This part locks a slide-in power module into its cage and lets go under a thumb. Measure depth inward from the module's rear wall, and height from the underside of its 1 mm steel cover.
- Fixing points on the cover: depth 46 (2.5 left of the centre line, seen from outside the rear wall) and depth 60.5 (on it).
- The cover has two slots 1.8 wide, 12 apart, from depth 4.3 to 15.2.
- The cage roof, 1 mm thick, runs up to 1 mm above the cover. Its window edge is at depth 5.
- The way out over the rear wall is 15.6 wide. A fixed shelf 6.5 below the cover, to depth 6, ends the stroke.
- A thumb cap slides on from outside: it takes a tongue 11 wide and 1 thick, 8.4 below the cover, starting 10 outside the wall, and its barb, 3 long and 4 wide, snaps into a hole centred 18.5 outside it.
- It locks by itself on insertion, releases at 25 N or less, and holds a 150 N pull.
- 100,000 a year.

Locking, springing and releasing can all be one leaf, so I use 1 mm 420 stainless strip, formed soft in a progressive die and then hardened to about 50 HRC.

The root is flat and 14 wide for two rivets. Then the leaf steps down 1.7, which leaves room for a channel whose flanges carry the teeth. The teeth stand 2.8 above the cover: 1.8 in the window at the largest gap. They have ramps of about 21 degrees toward the module's inner end and upright faces toward the rear wall. Shoulders on the flanges bear under the cover and set the height.

Between step and teeth the arm narrows to 7. I estimate 18 N at the cap, 46 mm away: 18 x 46 / 1.17 = 710 MPa, about half of yield. The 150 N pull acts above the leaf, so it turns the teeth up into the window, not out of it.

Outside the wall the leaf drops to the tongue, which has a 3.4 x 4.8 hole for the cap's snap.

CAD program (CadQuery, mm):

```python
"""Latch. Its middle plane is y = 0.

The module's rear wall lies at x = -187, with depth along +x, and the cover's underside at z = 76.
Only LEAF_RIVETS count y from the module's middle, which is LATCH_Y away.
"""

import math
import cadquery as cq

HEIGHT = 77
T = 1  # sheet
RELIEF = 0.5
ROOF = HEIGHT - T
RIVET_HOLE = 2.6
LATCH_Y, LEAF_W, LEAF_T, LEAF_R = 16.5, 14, 1, 1.5
LEAF_RIVETS = [(-141, 19), (-126.5, LATCH_Y)]
LEAF_ROOT, LEAF_STEP_X, LEAF_DROP, LEAF_STEP_ANGLE = -121, -146, 1.7, 22
ARM_X, ARM_TAPER, TOOTH_RELIEF = -153, 6, 2  # the leaf narrows to its waist between step and teeth
LEAF_Z = ROOF - LEAF_DROP - LEAF_T / 2  # middle of the free arm
KNEE_X, TONGUE_Z, TONGUE_END, TONGUE_W = -194.7, 67.6, -210.5, 11
TOOTH_PITCH, TOOTH_X, TOOTH_TOE, TOOTH_H, TOOTH_LAND = 12, -181.5, -173, 2.8, 0.8
SHOULDER_X = -169  # the shoulders bear under the cover
CAP_X = -197
BARB_X = -207
BARB_L = 3
BARB_W = 4
CAP_PLAY = 0.2
LEAF_LINE = [(LEAF_ROOT, ROOF - LEAF_T / 2), (LEAF_STEP_X, ROOF - LEAF_T / 2), (LEAF_STEP_X - LEAF_DROP / math.tan(math.radians(LEAF_STEP_ANGLE)), LEAF_Z),
             (KNEE_X, LEAF_Z), (KNEE_X, TONGUE_Z), (TONGUE_END, TONGUE_Z)]
TOOTH = [(TOOTH_X, ROOF), (TOOTH_X, HEIGHT + TOOTH_H), (TOOTH_X + TOOTH_LAND, HEIGHT + TOOTH_H), (TOOTH_TOE, HEIGHT - 0.2), (TOOTH_TOE, ROOF)]
WAIST = TOOTH_PITCH - LEAF_T - 2 * LEAF_R - 2 * RELIEF  # the free arm's width


def normal(a, b):
    """Unit vector to the left of the run from a to b."""
    run = (b - a).normalized()
    return cq.Vector(-run.y, run.x)


def folded(workplane, line, length, t, r):
    """Sheet along a middle line with rounded bends, drawn out from the plane."""
    points = [cq.Vector(*p) for p in line]
    middle_r = r + t / 2
    start = points[0] - normal(points[0], points[1]) * (t / 2)
    outline = workplane.moveTo(start.x, start.y)
    for path in (points, points[::-1]):  # up the left side, back down the other
        p = path[0] + normal(path[0], path[1]) * (t / 2)
        outline = outline.lineTo(p.x, p.y)
        for a, b, c in zip(path, path[1:], path[2:]):
            n0, n1 = normal(a, b), normal(b, c)
            turn = math.copysign(1, n0.cross(n1).z)
            setback = middle_r * math.tan(n0.getAngle(n1) / 2)
            centre = b - (b - a).normalized() * setback + n0 * (turn * middle_r)
            radius = middle_r - turn * t / 2
            p = centre - n0 * (turn * radius)
            outline = outline.lineTo(p.x, p.y).threePointArc(
                centre + (b - centre).normalized() * radius,
                centre - n1 * (turn * radius),
            )
        p = path[-1] + normal(path[-2], path[-1]) * (t / 2)
        outline = outline.lineTo(p.x, p.y)
    return outline.close().extrude(length)


def block(xs, ys, zs):
    return (
        cq.Workplane("XY")
        .box(xs[1] - xs[0], ys[1] - ys[0], zs[1] - zs[0], centered=False)
        .translate((xs[0], ys[0], zs[0]))
    )


edge, waist, flange = TOOTH_PITCH / 2, WAIST / 2, WAIST / 2 + RELIEF
latch = folded(cq.Workplane("XZ", origin=(0, LEAF_W / 2, 0)), LEAF_LINE, LEAF_W, LEAF_T, LEAF_R)

# the arm's taper, and round reliefs at both ends of the teeth
arm_zs = (LEAF_Z - LEAF_T / 2, LEAF_Z + LEAF_T / 2)
taper = (
    cq.Workplane("XY", origin=(0, 0, arm_zs[0]))
    .polyline([(ARM_X + ARM_TAPER, LEAF_W - waist), (SHOULDER_X, LEAF_W - waist), (SHOULDER_X, waist), (ARM_X - ARM_TAPER, waist)])
    .close()
    .extrude(LEAF_T)
    .edges("|Z").edges("<Y")
    .fillet(RELIEF)
)
relief = (
    block((TOOTH_X - TOOTH_RELIEF, TOOTH_X), (waist, waist + LEAF_W / 2), arm_zs)
    .edges("|Z").edges("<Y")
    .fillet(RELIEF)
)
sides = taper.union(block((TOOTH_X, SHOULDER_X), (flange, flange + LEAF_W / 2), arm_zs)).union(relief)
latch = latch.cut(sides).cut(sides.mirror("XZ", (0, 0, 0)))

for ys in ((TONGUE_W / 2, LEAF_W), (-LEAF_W, -TONGUE_W / 2)):
    latch = latch.cut(block((TONGUE_END, CAP_X + CAP_PLAY), ys, (TONGUE_Z - 1, TONGUE_Z + 1)))

latch = latch.union(
    folded(
        cq.Workplane("YZ", origin=(TOOTH_X, 0, 0)),
        [(-edge, ROOF), (-edge, LEAF_Z), (edge, LEAF_Z), (edge, ROOF)],
        SHOULDER_X - TOOTH_X, LEAF_T, LEAF_R,
    )
)
for y in (-edge, edge):
    latch = latch.union(
        cq.Workplane("XZ", origin=(0, y + LEAF_T / 2, 0)).polyline(TOOTH).close().extrude(LEAF_T)
    )

latch = latch.cut(
    cq.Workplane("XY", origin=(0, 0, ROOF))
    .pushPoints([(x, y - LATCH_Y) for x, y in LEAF_RIVETS])
    .circle(RIVET_HOLE / 2)
    .extrude(-LEAF_T)
)
latch = latch.cut(
    cq.Workplane("XY", origin=(BARB_X + BARB_L / 2, 0, TONGUE_Z))
    .box(BARB_L + 2 * CAP_PLAY, BARB_W + 4 * CAP_PLAY, 2 * LEAF_T)
)  # takes the cap's barb

result = latch
```
